Two 608 ball bearings, each 7 mm wide with an inner ring of 8 mm bore and 12.5 mm outside, carry a slowly turning door hub on a fixed 8 mm shoulder screw. They fill the two ends of a 27 mm deep seat, and this part stands between their inner rings so that a nut can clamp the whole stack with about 3 kN without loading the balls sideways. It must not touch the outer rings, which turn; make 2,000 a year for dry indoor use.

The clamp force has to pass from one inner ring to the other, so the sleeve's length is what the bearings leave of the seat: 27 - 2 x 7 = 13 mm. Both end faces must be square to the bore, or tightening the nut would tilt the rings. That calls for turning: the sleeve is drilled and parted from bar, then faced to length.

The outside is 12 mm, just inside the 12.5 mm ring, so it bears on the inner ring and stays clear of the turning outer one. The bore is 8.2 mm. It slides over the 8 mm screw freely and leaves the bearings to do the centring.

The end area is 60 mm², so 3 kN gives 50 MPa. Stainless 303 carries that easily, cuts cleanly on the lathe and needs no plating, which would alter the length.

CAD program (build123d, mm):

```python
"""Bearing sleeve."""

from build123d import *

BEARING_W = 7
HUB_SEAT = 27
SLEEVE = (12, 8.2, HUB_SEAT - 2 * BEARING_W)
LOW = (Align.CENTER, Align.CENTER, Align.MIN)
FAR = 600  # far longer than the sleeve, for holes through all


def discs(plane, points, d):
    with BuildSketch(plane) as sketch:
        with Locations(*points):
            Circle(d / 2)
    return sketch.sketch


def drill(plane, points, d, depth=None):
    """Holes in the piece being built: through all, or to a depth below the plane."""
    extrude(discs(plane, points, d), -(depth or FAR), both=depth is None, mode=Mode.SUBTRACT)


with BuildPart() as sleeve:
    Cylinder(SLEEVE[0] / 2, SLEEVE[2], align=LOW)
    drill(Plane.XY, [(0, 0)], SLEEVE[1])

result = sleeve.part
```
